In a walking robot's hip, a bearing seat is screwed up against the underside of a pelvis plate. Sheet and servo tolerances leave a gap of 0.2 to 0.8 mm between them, nominally 0.5, which must be filled to within 0.05 mm so that the screws don't push on the servo's shaft. From the vertical yaw axis, the seat's face reaches 25 mm to each side, 25 forward and 50 back, with 5 mm corner radii. M2.5 screws cross the gap 17.3 mm to each side at 22 and 44 back, and 17 mm to each side at 19 forward. A servo horn of 28 mm diameter already stands through the gap on the axis when the filler goes in, and access is only from behind. Six are needed a year.

The filler has to pass a horn that is already in place, so a closed ring is ruled out. I make it a fork, open at the front. Its slot is 29 mm wide, 0.5 mm clear of the horn on each side, and ends 40 mm behind the axis. That leaves a 10 mm bridge at the back to hold it by and to join the legs.

The outside follows the seat, so each leg is 10.5 mm wide and clamped around all its screws. The six holes are 2.9 mm. Stainless 304 shim sheet comes in close thicknesses and doesn't creep under the screws as plastic would. This one is 0.5 mm, for the nominal gap. Laser cutting needs no tool, and the same path cuts thinner sheets, from which any other gap is made up.

The part in CadQuery (millimetres):

```python
"""Yaw shim. Pelvis sheet and servo case scatter by 0.3, and the bearing in the seat has no play. So the gap over the seat is felt with gauges while the hub in that bearing lies on the horn,
and filled to within 0.05 with shims of this outline, 0.2 to 0.8 in all; the screws then put no thrust on the servo. It slides in past the horn"""

import cadquery as cq

M25 = 2.5
CLEAR = {M25: 2.9}  # ISO 273, medium

# Leg servo; origin on the output axis
LUG_X = 17.3
ROWS = (0, 22, 44)
HORN_D = 28

SEAT_HALF = 25
SEAT_BACK = 50
SHIM_T = 0.5  # between seat and pelvis, if sheet and servo have their nominal sizes
SEAT_SCREWS = [(way * 17, -19) for way in (1, -1)]


def both(half):
    """The corners of a right half, then those of its mirror image."""
    return [*half, *[(-x, y) for x, y in reversed(half)]]


def mirrored(x, ys):
    return [(way * x, y) for way in (1, -1) for y in ys]


SEAT_R = 5

fork = HORN_D / 2 + 0.5
shim = (
    cq.Workplane("XY")
    .polyline(both([(SEAT_HALF, SEAT_BACK), (SEAT_HALF, -SEAT_HALF), (fork, -SEAT_HALF), (fork, SEAT_BACK - 10)]))
    .close()
    .extrude(SHIM_T)
    .edges("|Z exc (<X or >X or <Y)")
    .fillet(4)
    .edges("(|Z and <Y) exc (<X or >X)")
    .fillet(2)
    .edges("|Z and (<X or >X)")
    .fillet(SEAT_R)
    .faces(">Z")
    .workplane(origin=(0, 0, 0))
    .pushPoints(mirrored(LUG_X, ROWS[1:]) + SEAT_SCREWS)
    .hole(CLEAR[M25])
)

result = shim
```
